- Carries a 40 g flowmeter on a crossbar under a spraying drone.
- Crossbar: thin-walled aluminium tube, 16 mm across, horizontal. It must not be drilled.
- Datum: the bar's axis. The meter's mounting face is vertical, 13 mm behind the axis, and its centre is 23 mm above.
- The meter has two M3 threads, 5 mm deep, level with its centre and 22 mm apart. Its screws have to go in from the front, over the bar.
- Three 8 mm hoses tug at the meter, and the rotors shake it.
- The fitter sets its place along the bar by hand.
- Spray, mud and a daily hose-down.
- 100 a year.

With no holes allowed in the bar, the clamp has to grip by friction. A split collar, 12 mm long with a 2.65 mm wall, goes round it and is drawn shut by one M3 screw through two ears underneath. The bore is 16.3 mm, so it slides along the bar until the screw is tightened.

From the collar a 12 mm wide, 4 mm thick upright rises behind the bar to a rounded crosspiece for the meter. M3 × 8 screws then reach 4 mm into the meter's 5 mm threads. Their heads sit 23 mm up and the collar ends at 10.8, so a driver passes over it.

Collar, ears and upright lie in different directions, which would take several set-ups to mill. Printed in PA12 powder it is one piece with no tool to pay for, and the nylon doesn't corrode.

The part in CadQuery (millimetres):

```python
"""Flowmeter clamp."""

import cadquery as cq

CLEAR = {3: 3.4, 4: 4.5, 5: 5.5}  # clearance holes, ISO 273 medium
PRINT_GAP = 0.3
LEG_Y = 75
BAR_Z = 55
BAR_D = 16
PINCH_WALL, PINCH_SLIT, PINCH_FACE, PINCH_REACH = 2.8, 1.6, 5, 6.2
FLOW_AT = (13, -LEG_Y - 13, 78)
FLOW_SCREWS = 22


def pinch_collar(bore, length):
    """A collar round z with two ears toward +x, still without its bore and slit."""
    reach = bore / 2 + PINCH_REACH
    ear = min(length, 9)
    ears = (
        cq.Workplane("XZ")
        .moveTo(reach / 2, 0)
        .slot2D(reach + ear, ear)
        .extrude(PINCH_FACE, both=True)
    )
    return (
        cq.Workplane("XY")
        .circle(bore / 2 + PINCH_WALL)
        .extrude(length / 2, both=True)
        .union(ears)
    )


def pinch_cut(bore, length):
    """The bore, slit and screw hole of a pinch collar."""
    reach = bore / 2 + PINCH_REACH
    slit = cq.Workplane("XY").box(reach + 6, PINCH_SLIT, length, centered=(False, True, True))
    screw = (
        cq.Workplane("XZ")
        .moveTo(reach, 0)
        .circle(CLEAR[3] / 2)
        .extrude(PINCH_FACE, both=True)
    )
    return (
        cq.Workplane("XY")
        .circle((bore + PRINT_GAP) / 2)
        .extrude(length / 2, both=True)
        .union(slit)
        .union(screw)
    )


FLOW_FACE = (0, FLOW_AT[1] + LEG_Y, FLOW_AT[2] - BAR_Z)  # from the crossbar's axis
FLOW_COLLAR = ((0, 0, 0), (0, 1, 0), 90)

stem = FLOW_AT[2] - BAR_Z + 3
plate = (
    cq.Workplane("XZ", origin=FLOW_FACE)
    .slot2D(FLOW_SCREWS + 10, 10)
    .extrude(-4)
    .moveTo(0, -stem / 2)
    .rect(12, stem)
    .extrude(-4)
    .pushPoints([(-FLOW_SCREWS / 2, 0), (FLOW_SCREWS / 2, 0)])
    .circle(CLEAR[3] / 2)
    .cutBlind(-4)
)

clamp = (
    pinch_collar(BAR_D, 12)
    .rotate(*FLOW_COLLAR)
    .union(plate)
    .cut(pinch_cut(BAR_D, 12).rotate(*FLOW_COLLAR))
)

result = clamp
```
